A toothed belt runs along the right side of a bar robot's cast forearm to its wrist, and needs a cover that keeps out splashes and fingers. Datum: the wrist axis in the forearm's middle plane. The flat side face lies 40 mm out, and pulleys and shaft ends reach 52.5 mm. The cover starts 171 mm behind the axis, where the casting beside it stands 60 mm out, and should carry its rounded shape on to the wrist, which ends at 39 mm radius. M3 threads wait 160 mm behind the axis (33 up, 39 down), 83 mm behind (32 up, 34 down), on it (31 up and down) and 31 mm ahead. A 1.5 mm sponge gasket is to be squeezed to 1 mm. The bar's name, 80 × 20 mm, goes on the outside. Technicians remove it to change the belt. Needed: 40 a year.

The cover continues a rounded casting and carries no load, so it is a thin shell. PA12, powder printed on end and painted, gives that shape without a mould, which 40 a year would hardly pay for.

Its outside follows the forearm, from 60 mm out at the start to 57 mm at the wrist. With a 2.5 mm wall that leaves about 2 mm over the shaft end and 1.5 mm over the rim of its pulley, the tightest place.

Each of the seven M3 screws stands in a 10 mm boss, with its head sunk on a seat 5 mm above the casting's face. Under each boss a small pad passes through the gasket and rests on the metal. It fixes the gap at 1 mm however hard the screw is turned, so the sponge is always squeezed by a third.

A panel of 96 × 26 mm, sunk 0.8 mm, takes the name and protects its edges from cloths.

The part in FreeCAD (millimetres):

```python
"""Right belt cover, drawn in the forearm's frame: x forward, z up, the right side toward -y. The wrist axis is at x = 515, z = 0, and the middle plane is y = 0."""

import math
import FreeCAD as App
import Part
from FreeCAD import Vector


def right(x=0, y=0, z=0):
    return App.Placement(Vector(x, y, z), App.Rotation(Vector(1, 0, 0), 90))


CLEARANCE = 3.4  # M3
COUNTERBORE = 6.5
STOP_PAD = 2.4  # on a screw's hole: the pad that stands on the metal through the gasket
DRAFT = 1.5
NAME_PANEL = (96, 26, 0.8)  # sunk in upper arm and belt covers
FOREARM = 515
SHELL = 2.5
NECK_END = 98
FOREARM_START = NECK_END + 1
FOREARM_ROWS = [
    (FOREARM_START - 3, -49, 49, -49, 49, 2), (122, -49.5, 49.5, -49.5, 49.5, 2), (165, -52, 55, -50, 46, 2.9), (240, -56, 62, -51, 44, 3.4), (335, -60, 68, -50, 43, 3.6),
    (400, -60, 65, -46, 42, 3.8), (460, -58, 59, -41, 40, 4), (500, -57, 57, -39, 39, 4), (FOREARM, -57, 57, -39, 39, 4),
]
FOREARM_SIDE = 40
COVER_SPAN = (344, 560)
WRIST_BOLT_R = 31
COVER_PANEL_X = 415
COVER_BOLTS = [(355, 33), (355, -39), (432, 32), (432, -34), (FOREARM, WRIST_BOLT_R), (FOREARM, -WRIST_BOLT_R), (FOREARM + WRIST_BOLT_R, 0)]
COVER_SEAT, COVER_BOSS, COVER_GASKET = 5, 10, 1
SLOPE = math.tan(math.radians(DRAFT))


def slab(x=(-900, 900), y=(-900, 900), z=(-900, 900)):
    return Part.makeBox(x[1] - x[0], y[1] - y[0], z[1] - z[0], Vector(x[0], y[0], z[0]))


def rod(place, d, start, end):
    """A cylinder along a place's z."""
    return Part.makeCylinder(d / 2, end - start, Vector(0, 0, start)).transformed(place.toMatrix())


def running(lengths):
    """Running totals of lengths, from 0."""
    run = [0]
    for length in lengths:
        run.append(run[-1] + length)
    return run


def span_at(run, s):
    """Index of the span of run that holds s."""
    return max(i for i, r in enumerate(run) if r <= s)


def even(rows, count):
    """Rows at even steps, on curves that pass through the given ones and never overshoot them."""
    spans = [math.hypot(b[0] - a[0], max(abs(v - u) for u, v in zip(a[1:5], b[1:5]))) for a, b in zip(rows, rows[1:])]
    rates = [[(v - u) / h for u, v in zip(a, b)] for a, b, h in zip(rows, rows[1:], spans)]
    slopes = [rates[0], *([2 * p * q / (p + q) if p * q > 0 else 0 for p, q in zip(a, b)] for a, b in zip(rates, rates[1:])), rates[-1]]
    run, out = running(spans), []
    for i in range(count - 1):
        s = i * run[-1] / (count - 1)
        k = span_at(run, s)
        t, h = (s - run[k]) / spans[k], spans[k]
        out.append([(1 + 2 * t) * (1 - t) ** 2 * a + t * (1 - t) ** 2 * h * p + t * t * (3 - 2 * t) * b + t * t * (t - 1) * h * q for a, b, p, q in zip(rows[k], rows[k + 1], slopes[k], slopes[k + 1])])
    return [*out, rows[-1]]


def spline(points, first, last):
    """A smooth cubic edge through points at parameters 0, 1, 2..., with exact end tangents."""
    n = len(points) - 1
    tangents, shares = [first], [0]
    for a, b in zip(points, points[2:]):
        share = 1 / (4 - shares[-1])
        tangents.append(((b - a) * 3 - tangents[-1]) * share)
        shares.append(share)
    tangents.append(last)
    for k in range(n - 1, 0, -1):
        tangents[k] = tangents[k] - tangents[k + 1] * shares[k]
    poles = [points[0], points[0] + first * (1 / 3)]
    for k in range(1, n):
        poles.append((points[k] + tangents[k] * (1 / 3)) * 2 - (points[k + 1] - tangents[k + 1] * (1 / 3)))
    poles += [points[n] - last * (1 / 3), points[n]]
    curve = Part.BSplineCurve()
    curve.buildFromPolesMultsKnots(poles, [4] + [1] * (n - 1) + [4], [float(k) for k in range(n + 1)], False, 3)
    return curve.toShape()


def arch(x, y0, y1, base, top, fullness):
    """Half a superellipse across x, from y1 over the top to y0, leaning in by the draft."""
    y, half, high = (y0 + y1) / 2, (y1 - y0) / 2, top - base
    lean, turns = SLOPE * abs(high), [k * math.pi / 400 for k in range(401)]
    rise = [abs(math.sin(t)) ** (2 / fullness) if 0 < k < 400 else 0 for k, t in enumerate(turns)]
    fine = [Vector(x, y + (half - lean * r) * math.copysign(abs(math.cos(t)) ** (2 / fullness), math.cos(t)), base + high * r) for t, r in zip(turns, rise)]
    run = running((b - a).Length for a, b in zip(fine, fine[1:]))
    points = [fine[0]]
    for k in range(1, 12):
        s = run[-1] * k / 12
        i = span_at(run, s)
        points.append(fine[i] + (fine[i + 1] - fine[i]) * ((s - run[i]) / (run[i + 1] - run[i])))
    points.append(fine[-1])
    first, last = [Vector(0, -lean, way * high).normalize() * (run[-1] / 12) for way in (1, -1)]
    return spline(points, first, last)


def oval_section(x, y0, y1, z0, z1, fullness, mid=0):
    return Part.Wire([arch(x, y0, y1, mid, z1, fullness), arch(x, y0, y1, mid, z0, fullness)])


def limb(sections):
    """A loft along x. Its far end is closed by its own section, swung about the joint's axis."""
    x = sections[-1].Vertexes[0].X
    loft = Part.makeLoft(sections, True, False, False, 8)
    faces = [face for face in loft.Faces if any(abs(corner.X - x) > 0.01 for corner in face.Vertexes)]
    faces += [edge.revolve(Vector(x, 0, 0), Vector(0, 1, 0), 180) for edge in sections[-1].Edges if edge.CenterOfMass.z > 0]
    skin = Part.makeCompound(faces)
    skin.sewShape(1e-5)
    solid = Part.Solid(skin.Shells[0])
    if not solid.isValid():
        solid.fix(1e-6, 1e-6, 1e-3)
    return solid


def name_panel(skin, x):
    """What a shallow panel takes from the right side of a skin."""
    length, width, depth = NAME_PANEL
    block = slab(x=(x - length / 2, x + length / 2), y=(-100, -20), z=(-width / 2, width / 2))
    block = block.makeFillet(3, [e for e in block.Edges if abs(e.Length - 80) < 0.01])
    return block.cut(skin.translated(Vector(0, depth, 0)))


def forearm_skin(wall=0):
    return limb([oval_section(x, y0 + wall, y1 - wall, z0 + wall, z1 - wall, fullness) for x, y0, y1, z0, z1, fullness in even(FOREARM_ROWS, 20)])


start, end = COVER_SPAN
places = [right(x, -(FOREARM_SIDE + COVER_SEAT), z) for x, z in COVER_BOLTS]
beyond = (-200, -FOREARM_SIDE - COVER_GASKET)

room = forearm_skin(SHELL).common(slab(x=(start + SHELL, end - SHELL), y=beyond))
room = room.cut([rod(place, COVER_BOSS, -30, 30) for place in places]).removeSplitter()

skin = forearm_skin()
cover = skin.common(slab(x=(start, end), y=beyond))
cover = cover.cut(name_panel(skin, COVER_PANEL_X))
cover = cover.cut(room)
stop_pads = [rod(place, CLEARANCE + STOP_PAD, -COVER_SEAT, -COVER_SEAT + 2 * COVER_GASKET) for place in places]
cover = cover.fuse(stop_pads).removeSplitter()
screws = [rod(place, CLEARANCE, -COVER_SEAT - 1, 1) for place in places]
screws += [rod(place, COUNTERBORE, 0, 30) for place in places]
cover = cover.cut(screws).removeSplitter()

result = cover
Part.show(result)
```
